- This hub turns a soldering iron's splined shaft while the shaft slides through it. 300 a year.
- Datum: the underside of the lower bearing; heights upward, in mm.
- 0 to 14: two ball bearings 20 x 32 x 7, inner rings pressed on. Their housing's lip, bore 29, reaches up to 17.
- 18 to 34: a belt pulley, bore 22, fitted from below.
- 37 to 77: the spline nut, 23 in diameter and 40 long, with a keyway 3.5 wide and 2 deep. The 15 mm shaft runs through it and on downward.
- At 77: a thin sensor vane is fixed to the hub's top and can also keep the nut in.
- Room: a cover lies 3.5 below the datum. From 42 up, a motor beside the hub leaves a diameter of 31.
- Torque at most 0.8 N m, at 300 degrees a second, through 330 degrees.
- Indoors, with flux fumes.

Bearings, pulley and spline nut share one axis, so the hub is turned from bar. Stainless 303 machines freely and needs no coating, which would alter the fits.

The outside steps up from 20 mm for the bearings to 22 mm for the pulley and 30 mm round the nut. Each step is a shoulder: the bearings sit between the first one and a circlip in a 19 mm groove, and the pulley is pushed up against the second.

Round the 23 mm nut, 30 mm leaves a 3.5 mm wall and still clears the motor. Three M2 threads for the vane fit in that wall with 0.75 mm on each side; M3 would leave 0.25 mm. An M3 set screw in the keyway keeps the nut from turning.

Below the nut the bore is 16 mm, 0.5 mm clear of the shaft all round. At 0.8 N m the 22/16 mm section sees 800 x 11 / 16,560 = 0.5 N/mm², so the fits decide the sizes, not strength.

The model, in build123d:

```python
"""R hub. The brief's datum, the underside of the lower bearing, lies at z = 5 here."""

import math
from build123d import *

FLAG_T = 0.76
PITCH = {2: 0.4, 3: 0.5, 4: 0.7, 5: 0.8, 6: 1, 8: 1.25}
BEARINGS = {685: (5, 11, 5), 686: (6, 13, 5), 688: (8, 16, 5), 6900: (10, 22, 6), 6804: (20, 32, 7)}
SPLINE_NUT_D = 23
SPLINE_NUT_L = 40
HUB_D, HUB_SEAT_D, HUB_BORE, HUB_SHOULDER, HUB_TOP, HUB_SCREW_R = 30, 22, 16, 39, 82, 13.25
R_BEARING_Z = (5, 12)
HUB_GROOVE_D, HUB_GROOVE_Z = 19, (R_BEARING_Z[0] - 1.3, R_BEARING_Z[0])  # for a DIN 471 ring
HUB_SEAT_TOP = 19
TURNS = {"+Z": Rot(0, 0, 0), "-Z": Rot(180, 0, 0), "-Y": Rot(90, 0, 0), "+Y": Rot(-90, 0, 0), "+X": Rot(0, 90, 0), "-X": Rot(0, -90, 0)}


def spot(way, level, point):
    """A place on the face that looks along way; point gives the other two coordinates in the order x, y, z."""
    at = list(point)
    at.insert("XYZ".index(way[1]), level)
    return Pos(*at) * TURNS[way]


def spots(way, level, points):
    return [spot(way, level, point) for point in points]


def polar(radius, angles):
    return [(radius * math.cos(math.radians(a)), radius * math.sin(math.radians(a))) for a in angles]


def within(frames, places):
    return [frame * place for frame in frames for place in places]


HUB_SCREWS = spots("+Z", HUB_TOP + FLAG_T, polar(HUB_SCREW_R, (60, 180, 300)))
HUB_KEY = spot("+X", SPLINE_NUT_D / 2 + 3, (0, HUB_TOP - SPLINE_NUT_L / 2))
BELOW = (Align.CENTER, Align.CENTER, Align.MAX)
CUT = Mode.SUBTRACT


def turned(profile, mode=Mode.ADD):
    """Revolves a closed profile of (diameter, z) about z."""
    with BuildSketch(Plane.XZ) as section:
        Polygon(*[(d / 2, z) for d, z in profile], align=None)
    revolve(section.sketch, Axis.Z, mode=mode)


def stepped(start, steps, mode=Mode.ADD):
    """A shaft or bore on z from start, through steps of (diameter, z at which it ends)."""
    levels = [start, *(z for _, z in steps)]
    turned([(0, start), *((d, z) for k, (d, _) in enumerate(steps) for z in levels[k:k + 2]), (0, levels[-1])], mode)


def drill(places, d, depth, start=0):
    """Holes down from each place, beginning start below it. Through threads are drawn so, at their major diameter."""
    with Locations(*within(places, [Pos(0, 0, -start)])):
        Cylinder(d / 2, depth, align=BELOW, mode=CUT)


def tap(places, thread, depth, start=0):
    """Blind threads, drilled three pitches deeper."""
    drill(places, thread, depth, start)
    drill(places, thread - PITCH[thread], depth + 3 * PITCH[thread], start)


bore, low = BEARINGS[6804][0], R_BEARING_Z[0]
with BuildPart() as part:
    stepped(low - 2.5, [(bore, HUB_GROOVE_Z[0]), (HUB_GROOVE_D, low), (bore, HUB_SEAT_TOP), (HUB_SEAT_D, HUB_SHOULDER), (HUB_D, HUB_TOP)])
    stepped(low - 2.5, [(HUB_BORE, HUB_TOP - SPLINE_NUT_L), (SPLINE_NUT_D, HUB_TOP)], CUT)
    drill([HUB_KEY], 3, 5, -1)
    tap(HUB_SCREWS, 2, 6, FLAG_T)

result = part.part
```
